Sixty times a year we need a support for the right-hand side of a vial tray. The tray spans a removable medium tank, and needles press on the vials from above.

Datum: the line of two M4 tapped holes in the base plate, 192 mm apart.
- Tray underside: 136 mm above the base. Its two M4 screws come down from above, also 192 mm apart, on a line 31 mm left of the datum.
- Tank: its right face is 21 mm left of the datum and its top is 126 mm high. It must not be touched.
- Free space: 15 mm to the right of the datum; length up to 320 mm.
- Load: 200 N down, anywhere along the tray's edge.
- Nobody can hold a nut above the tank.
- Splashes of buffer and alcohol.

The tray's screws lie above the tank and the base's screws beside it. A Z section joins the two lines: the upper flange reaches over the tank, the web stands beside it, and the lower flange turns away, so that its screws can be reached from above before the tray goes on.

It is one laser-cut and bent piece of 3 mm aluminium 5052, 260 mm long and powder coated. The web clears the tank by 4 mm and the upper flange by 7 mm. Both flanges are 26 mm wide.

With 200 N spread along the flange's tip, 24.5 mm from the middle of the web, the bend carries 200 x 24.5 / 390 = 13 MPa. The worst place is one end of the tip: from there the load spreads at some 45 degrees and reaches only about 24.5 mm of the bend, which then carries 200 x 24.5 / (24.5 x 3 x 3 / 6) = 133 MPa. The sheet must be of temper H32, which yields at 160 MPa or more; it holds, with a fifth to spare.

The upper holes are 5.4 mm, for self-clinching M4 nuts, because 3 mm of soft sheet holds little thread and a loose nut cannot be reached. The lower holes are plain 4.5 mm clearance.

The part in build123d (millimetres):

```python
"""Tray stand.

x = 0 is the web's face on the tank's side, so the datum, the line of the base's tapped holes, lies at x = 17.
y = 0 is midway between the holes and z = 0 is the top of the base. BASE_Z and TRAY_Z are heights above the bench.
"""

from build123d import *

BASE_Z = 80
TRAY_Z = (216, 240)
STAND_L = 260
STAND_FLANGE = 26
STAND_T = 3
STAND_HOLE_X, STAND_HOLE_Y = (17, -14), (-96, 96)
X, Y, Z = Vector(1, 0, 0), Vector(0, 1, 0), Vector(0, 0, 1)
CUT = Mode.SUBTRACT
CLEARANCE = {2.5: 2.9, 3: 3.4, 4: 4.5, 5: 5.5, 6: 6.6}
CLINCH = {3: (4.2, 6.3, 1.5), 4: (5.4, 7.9, 2)}  # hole, body and height of self-clinching nuts


def facing(point, way, x_dir=None):
    return Plane(point, x_dir=x_dir, z_dir=way).location


def about(middle, width):
    return middle - width / 2, middle + width / 2


def slab(axis, span, corners, mode=Mode.ADD):
    """An outline of corners (u, v) or (u, v, radius), extruded over span along X (y, z), Y (x, z) or Z (x, y)."""
    plane = Plane.YZ if axis is X else Plane.XZ if axis is Y else Plane.XY
    with BuildSketch(plane.offset(span[0] * plane.z_dir.dot(axis))) as outline:
        Polygon(*[c[:2] for c in corners], align=None)
        for c in corners:
            if c[2:] and c[2]:
                fillet(outline.vertices().sort_by_distance((*c[:2], 0))[0], c[2])
    extrude(outline.sketch, span[1] - span[0], dir=axis, mode=mode)


def fold(axis, span, path, t, r=None):
    """Sheet of thickness t to the left of path, bent at each corner with the inside radius r."""
    r, points = r or t, [Vector(p) for p in path]
    ways = [(b - a).normalized() for a, b in zip(points, points[1:])]
    near, far = [], []
    for p, a, b in zip(points, ways[:1] + ways, ways + ways[-1:]):
        turn, q = a.cross(b).Z, p + Z.cross(a + b) * (t / (1 + a.dot(b)))
        radii = (0, 0) if abs(turn) < 1e-9 else (r + t, r) if turn > 0 else (r, r + t)
        near.append((p.X, p.Y, radii[0]))
        far.append((q.X, q.Y, radii[1]))
    slab(axis, span, near + far[::-1])


def pins(d, length, points, way, mode=Mode.ADD):
    with Locations(*[facing(p, way) for p in points]):
        Cylinder(d / 2, length, align=(Align.CENTER, Align.CENTER, Align.MIN), mode=mode)


def holes(d, depth, points, way):
    pins(d, depth, points, way, CUT)


high = TRAY_Z[0] - BASE_Z - STAND_T
with BuildPart() as p:
    fold(Y, about(0, STAND_L), [(STAND_T - STAND_FLANGE, high), (0, high), (0, 0), (STAND_FLANGE, 0)], STAND_T)
    holes(CLEARANCE[4], STAND_T, [(STAND_HOLE_X[0], y, 0) for y in STAND_HOLE_Y], Z)
    holes(CLINCH[4][0], STAND_T, [(STAND_HOLE_X[1], y, high) for y in STAND_HOLE_Y], Z)

result = p.part
```
